A soft sponge tyre, 48 mm wide, is glued round a hollow wheel core. On the outer side the core's own disc keeps the tyre in place. Your part does so on the inner side and must come off when a tyre is renewed. Side loads reach about 15 N a wheel when the robot is dragged round a hanger.

Take the tyre's inner face as datum; the core ends flush with it.
- **Core:** 66 mm outside, 62 mm bore. Four M2.5 threads lie on a 69 mm circle, in ribs that reach out to 38 mm radius.
- **Leg cover:** stands still, its face 7 mm inboard of the datum; its 43 mm collar reaches 1 mm past the datum.
- **Bearing bell:** 51 mm diameter; it must pass through the part whenever the wheel is pushed on.

Dust and grit are normal. Quantity: 120 a year.

This is a plain ring with a step, printed flat in PA12 powder because 120 a year do not pay for a mould.

The ring is 78 mm outside, so it covers 6 mm of sponge all round the 66 mm core and also covers the ribs. It is 3 mm thick, which leaves 4 mm to the leg cover. The 58 mm bore lets the 51 mm bell through with 3.5 mm to spare on each side.

A 61.6 mm spigot enters the core's bore by 2.5 mm and centres the ring, so the four M2.5 screws only clamp. Their heads lie in 1.5 mm deep seats and do not stand out toward the leg. Another 1.5 mm of material remains under each head. With the screws out, the ring lifts off and frees the tyre's inner side.

The part in FreeCAD (millimetres):

```python
"""Wheel flange. Holds the sponge from the inner side; z from the tyre's inner face."""

import math
import FreeCAD as App
import Part
from FreeCAD import Vector

PLAY = 0.2
CLEAR = {2: 2.4, 2.5: 2.9, 3: 3.4, 4: 4.5, 5: 5.3}
HEAD_ROOM = {2.5: 5.2, 3: 6.2}
DISC_D = 78
DISC_T = 3
CORE_BORE = 62
FLANGE_BORE = 58
RIBS = 4
FLANGE_PCD = 69
FLANGE_SEAT = 1.5


def polar(d, angle):
    """The point at that angle on a circle of diameter d."""
    return d / 2 * math.cos(math.radians(angle)), d / 2 * math.sin(math.radians(angle))


FLANGE_SCREWS = [polar(FLANGE_PCD, 45 + 360 / RIBS * k) for k in range(RIBS)]

pilot = CORE_BORE / 2 - PLAY
profile = [(FLANGE_BORE / 2, -DISC_T), (DISC_D / 2 - 0.5, -DISC_T), (DISC_D / 2, 0.5 - DISC_T), (DISC_D / 2, 0),
           (pilot, 0), (pilot, 2.1), (pilot - 0.4, 2.5), (FLANGE_BORE / 2, 2.5)]
points = [Vector(x, 0, z) for x, z in profile]
face = Part.Face(Part.makePolygon(points + points[:1]))
flange = face.revolve(Vector(0, 0, 0), Vector(0, 0, 1), 360)

for x, y in FLANGE_SCREWS:
    base = Vector(x, y, -DISC_T)
    flange = flange.cut(Part.makeCylinder(HEAD_ROOM[2.5] / 2, DISC_T - FLANGE_SEAT, base))
    flange = flange.cut(Part.makeCylinder(CLEAR[2.5] / 2, DISC_T, base))

result = flange
Part.show(result)
```
